- Joins a powered wheelchair's rear wheel drive to the side beam, the cross tie and the anti-tip wheel.
- Datum: wheel axle. a runs along the beam, 38° up and forwards; h is square to it; x is level, z up.
- Drive, clamped from both faces: 45 mm spigot, 12 long, that may enter the reducer behind by 3 at most; flange 96 mm; four M6 on a 76 circle, 45° from level.
- Beam on the outer face: M8 at a 98, 128, 158; 10 mm dowels at 83, 173; all h −7.
- Cross tie on the inner side: M6 at a 128 ± 22.5, h 57 ± 15; 6 mm dowels at a 128, h 57 ± 15.
- Anti-tip arms, 22 wide: M6 at x −98 and −72, z −47.
- Wheel load 410 N up, 82 mm outside the outer face, trebled by bumps.
- 600 a year, for both sides; cleaned wet.

All four neighbours bolt on flat, so one flat plate does the job and turns over for the other side. I laser it from 10 mm 6061 and ream the dowel holes. At 600 a year that needs no tooling but two simple jigs.

The thickness suits the spigot: 2 mm of it stands into the reducer's 3 mm recess, so the screws clamp the plate and not the spigot's end. A bump puts 3 × 410 N × 87 mm = 107 Nm on the plate's middle. Across the 45.4 mm bore, 59 mm of the 104 mm disc is left, which gives 110 MPa, well below yield even without the flange's help.

From the disc a tongue runs up the beam to a = 185, narrowing to 52 mm. An ear above it carries the cross tie's six holes, and a tail behind takes the anti-tip arms. The plate is tumbled to break its edges, then anodised. Only then are the dowel holes reamed, 0.03 mm under size to grip, as the film would narrow them. The two 6 mm ones are left out of the laser's cut, and drilled and reamed through the jig that also drills the cross tie's, so that the pairs match. The two 10 mm ones wait for assembly: they are reamed through plate and beam screwed together, so that they line up, in a jig that holds the axle's place on the beam, as the M8 screws have 1 mm of play, and the beam's are then opened to let the dowels slide. That plate and beam stay together as a set.

CAD program (CadQuery, mm):

```python
"""Drive mount. Origin on the axle, in one face of the plate: x forward, y up (the brief's z), thickness along z. AXLE and TIP_AXLE give heights from the floor."""

import math
import cadquery as cq


def polar(length, angle, start=(0, 0)):
    return (start[0] + length * math.cos(math.radians(angle)), start[1] + length * math.sin(math.radians(angle)))


def turned(point, angle, start=(0, 0)):
    return polar(point[1], angle + 90, polar(point[0], angle, start))


SIDES = (-1, 1)
CLEAR = {2: 2.4, 3: 3.4, 4: 4.5, 5: 5.5, 6: 6.6, 8: 9.0}
PLATE = 10
WHEEL_D = 254
AXLE = (0, WHEEL_D / 2)
BEAM_ANGLE = 38


def on_beam(along, across=0):
    return turned((along, across), BEAM_ANGLE, AXLE)


INSERT_OFF = -7
DOWEL_GRIP, DOWEL_D, FRAME_DOWEL = 0.03, 6, 10  # the holes that hold dowels are reamed under size by the first
MOUNT_SCREWS, MOUNT_DOWELS, MOUNT_END = ((-30, 0), (0, 0), (30, 0)), ((-45, 0), (45, 0)), 185
REAR_JOINT = 128
CROSS_SIZE = (56, 41)
CROSS_BOSS = 11
CROSS_BEAM_RISE = 57
CROSS_PORTS = tuple((i * (CROSS_SIZE[0] - CROSS_BOSS) / 2, k * (CROSS_SIZE[1] - CROSS_BOSS) / 2) for i in SIDES for k in SIDES)
CROSS_DOWELS = tuple((0, k * (CROSS_SIZE[1] - CROSS_BOSS) / 2) for k in SIDES)
DRIVE_D = 96
SPIGOT_D = 45
FLANGE_PCD = 76
TIP_AXLE = (-173, 80)
TIP_ARM_W = 22
TIP_BOLTS = (-98, -72)


def datum(point):
    """A workplane for a side view drawn in the chair's x and z, with the piece's origin at point."""
    return cq.Workplane("XY", origin=(-point[0], -point[1], 0))


def outline(*corners):
    """A plate through corners (x, y) or (x, y, radius)."""
    body = datum(AXLE).polyline([c[:2] for c in corners]).close().extrude(PLATE)
    for x, y, radius in (c for c in corners if len(c) > 2):
        corner = (x - AXLE[0], y - AXLE[1], PLATE / 2)
        body = body.edges("|Z").edges(cq.selectors.NearestToPointSelector(corner)).fillet(radius)
    return body


def ring_of(pcd, count, first=0):
    return [polar(pcd / 2, first + k * 360 / count) for k in range(count)]


def at_joint(joint, spots):
    return [on_beam(joint + s, INSERT_OFF + n) for s, n in spots]


def at_cross_beam(spots):
    return [on_beam(REAR_JOINT + x, CROSS_BEAM_RISE + z) for x, z in spots]


FLANGE_SCREWS = [(AXLE[0] + x, AXLE[1] + z) for x, z in ring_of(FLANGE_PCD, 4, 45)]


def make_drive_mount():
    low, high, tail = TIP_AXLE[1] - TIP_ARM_W / 2, TIP_AXLE[1] + TIP_ARM_W / 2, TIP_BOLTS[0] - 12
    half, ear = CROSS_SIZE[0] / 2 + 5, CROSS_BEAM_RISE + CROSS_SIZE[1] / 2 + 4
    beam = outline(on_beam(0, -40), (*on_beam(MOUNT_END, -26), 8), (*on_beam(MOUNT_END, 26), 8), on_beam(0, 40))
    cross = outline(
        on_beam(2 * REAR_JOINT - MOUNT_END, 15),
        on_beam(MOUNT_END, 15),
        (*on_beam(REAR_JOINT + half, ear), 8),
        (*on_beam(REAR_JOINT - half, ear), 8),
    )
    tip = outline((-10, 85), (-45, low, 20), (tail, low, 4), (tail, high, 4), (-72, high, 20), (-40, 135))

    clearance = [*FLANGE_SCREWS, *at_cross_beam(CROSS_PORTS), *((x, TIP_AXLE[1]) for x in TIP_BOLTS)]
    return (
        datum(AXLE)
        .pushPoints([AXLE])
        .circle((DRIVE_D + 8) / 2)
        .extrude(PLATE)
        .union(beam)
        .union(cross)
        .union(tip)
        .pushPoints([AXLE])
        .circle((SPIGOT_D + 0.4) / 2)
        .cutBlind(PLATE)
        .pushPoints(clearance)
        .circle(CLEAR[6] / 2)
        .cutBlind(PLATE)
        .pushPoints(at_joint(REAR_JOINT, MOUNT_SCREWS))
        .circle(CLEAR[8] / 2)
        .cutBlind(PLATE)
        .pushPoints(at_joint(REAR_JOINT, MOUNT_DOWELS))
        .circle((FRAME_DOWEL - DOWEL_GRIP) / 2)
        .cutBlind(PLATE)
        .pushPoints(at_cross_beam(CROSS_DOWELS))
        .circle((DOWEL_D - DOWEL_GRIP) / 2)
        .cutBlind(PLATE)
    )


result = make_drive_mount()
```
